- Purpose: centre a robot's wrist body on its reducer, and hold the front bearing of the drive shaft that runs through both.
- Datum: the joint face between reducer and body.
- Reducer side: a recess, Ø86 and 12 mm deep.
- Body side: a bore, Ø80 and 60 deep, then a cast room of Ø85.
- Bearing: 61908, outside 62, width 12. Its front face must lie 143 from the datum, on the body's side, close behind a bevel pinion. Nothing may stand further forward.
- Seal: 45 × 55 × 7, directly behind the bearing, to keep the body's grease out of the reducer.
- Shaft: up to Ø45 behind the seal.
- Load: about 2.4 kN across the bearing at peak.
- The wrist's screws clamp body and reducer together.
- 120 a year.

Reducer, body and shaft have to share one centre line, so one turned piece carries all three fits. It is C45, turned from tube.

A collar of 85.96 by 11.9 lies in the reducer's recess. Next to it, 61.1 mm at 79.96 fit the body's bore. The collar is larger than that bore, so the clamped joint shuts it in and no screws are needed. Its front shoulder stays 0.1 short of the joint face, since a collar as long as the recess is deep would hold the joint open with a few hundredths more. At assembly it is bonded into the recess with retaining compound, pressed hard onto the recess's floor until that has set, which keeps the sleeve square and the bearing at 143. Left loose, it would let the body's grease creep round the outside into the reducer, and the 0.04 play of the fits would let the bearing shift by 0.02 + 0.04 × 77 / 72 = 0.06 mm either way.

Beyond the bore the outside drops to 78, which clears the rough cast room. In the bore the sleeve has 0.02 mm of play all round, so the bonded collar alone holds it, and the bearing overhangs that by about 137 mm. With a 47 bore the sleeve bends by 2,400 × 137³ / (3 × 210,000 × 1.58 million) = 0.006 mm, so the pinion's mesh doesn't notice. Between its lead-ins the collar has 10.3 mm of bond, which the moment shears at 2,400 × 143 / (π × 43² × 10.3) = 6 MPa; a strong retaining compound holds about 20.

The front is bored 62.04 by 12 for the bearing, which is bonded in, then 55 by 9 for the seal. The rest is 47 and leaves 1 mm round the shaft. Overall length is 155.

The model, in OpenSCAD:

```openscad
// Bearing nose. Centres the wrist body on the J4 reducer, and carries the J5 shaft close behind its bevel.
// z = 0 is the front face, at the bearing; the joint face between reducer and body lies at z = 143, and the collar beyond it.

$fn = 180;

LEAD = 0.8;
SLIP = 0.04;
BOND = 0.04;
J4_OUTPUT = 228;
NOSE_Z = 85;
NOSE_D = 80;

NOSE_COLLAR = 86;  // bonded into the J4 reducer's recess, hard on its floor, and shut in by the wrist body
COLLAR_PLAY = 0.1;  // between collar and wrist body, so that the collar can't hold their joint open

// outside radii, from the front face to the collar
front_r = (NOSE_D - 2) / 2;
fit_r = (NOSE_D - SLIP) / 2;
collar_r = (NOSE_COLLAR - SLIP) / 2;
fit_z = 82;
collar_z = J4_OUTPUT - NOSE_Z + COLLAR_PLAY;
end_z = J4_OUTPUT - NOSE_Z + 12;

// inside radii, from the bearing seat to the bore
seat_r = (62 + BOND) / 2;
shoulder_r = 55 / 2;
bore_r = 47 / 2;
seat_depth = 12;
bore_z = seat_depth + 9;

// The half section, with a lead-in on each outside corner, except at the low step to the fit.
module contour() {
    polygon([
        [front_r - LEAD, 0],
        [front_r, LEAD],
        [front_r, fit_z],
        [fit_r, fit_z],
        [fit_r, collar_z],
        [collar_r - LEAD, collar_z],
        [collar_r, collar_z + LEAD],
        [collar_r, end_z - LEAD],
        [collar_r - LEAD, end_z],
        [bore_r + LEAD, end_z],
        [bore_r, end_z - LEAD],
        [bore_r, bore_z + LEAD],
        [bore_r + LEAD, bore_z],
        [shoulder_r, bore_z],
        [shoulder_r, seat_depth + LEAD],
        [shoulder_r + LEAD, seat_depth],
        [seat_r, seat_depth],
        [seat_r, LEAD],
        [seat_r + LEAD, 0]
    ]);
}

module nose() {
    rotate_extrude() contour();
}

nose();
```
